An M8 bolt, tightened to 8 kN, holds down the front of an unmanned aircraft's wing. It passes through a sintered nylon block in the wing and a 12 mm plywood rail in the fuselage, and neither may carry the preload. Measured from the rail's top face, the steel nut's upper end lies 4 mm below and the washer's underside 93.5 mm above. Both holes are 12.3 mm in diameter. The part that fills this gap also locates the wing sideways in the rail, and stays in the wing when it is lifted off and put back. There are two at this station, so 24 a year.

If the washer sat on the nylon, 8 kN over the 98 mm² that it covers outside the hole would press with about 82 MPa, and the nylon would creep until the bolt was loose. A metal tube from washer to nut takes that path instead.

The holes set the outside at 12 mm, with 0.15 mm all round for adhesive in the wing. A 9 mm bore passes the bolt freely and leaves 49.5 mm² of wall: 162 MPa. The tapered foot stands on the nut with only 38.5 mm²: 208 MPa. 6061-T6 yields at 240 MPa or more, so it carries that too, and weighs a third of steel.

The sleeve is 97.5 mm long. Its lowest 4 mm enters the rail and locates the wing there. The foot tapers by 0.3 mm in radius over its last millimetre, so the wing finds its holes as it is lowered.

It is stock tube, faced to length on a lathe, because the length decides whether the preload misses the wood.

The part in FreeCAD (millimetres):

```python
"""Bolt sleeve 1."""

import FreeCAD as App
import Part
from FreeCAD import Vector

RAIL_T = 12
WING_BOLTS = [(795, 110, 110), (938, 107, 120), (1268, 82, 60)]  # x, y, length of the M8
BOLT_SLEEVE = (12, 9)
RAIL_NUT = (12.2, 24, 8, 2)
WASHERS = {3: (3.2, 7, 0.5), 5: (5.3, 10, 1), 6: (6.4, 12, 1.6), "axle": (6.4, 17, 3), "wedge-lock": (8.7, 16.6, 2.5)}  # ISO 7089, DIN 7349, DIN 25201
WASHER_T = WASHERS["wedge-lock"][2]


def turned(profile):
    """A solid about z from its outline (radius, z)."""
    points = [Vector(r, 0, z) for r, z in profile]
    face = Part.Face(Part.makePolygon(points + points[:1]))
    return face.revolve(Vector(0, 0, 0), Vector(0, 0, 1), 360)


def bolt_seat(k):
    """How far above the rail its washer lies."""
    return WING_BOLTS[k][2] - RAIL_T - RAIL_NUT[3] - WASHER_T


SLEEVE_SPIGOT = RAIL_T - RAIL_NUT[2]  # how far a bolt's sleeve enters the rail


def make_bolt_sleeve(k):
    """Locates the wing in the rail, and stands on the nut: the bolt's 8 kN of preload pass through metal only (160 MPa in the full wall, 208 at the tapered foot).
    All six are bonded with the wing on its rails as the gauge."""
    (r, bore), low = (d / 2 for d in BOLT_SLEEVE), -SLEEVE_SPIGOT
    return turned([(bore, low), (r - 0.3, low), (r, low + 1), (r, bolt_seat(k)), (bore, bolt_seat(k))])


result = make_bolt_sleeve(0)
Part.show(result)
```
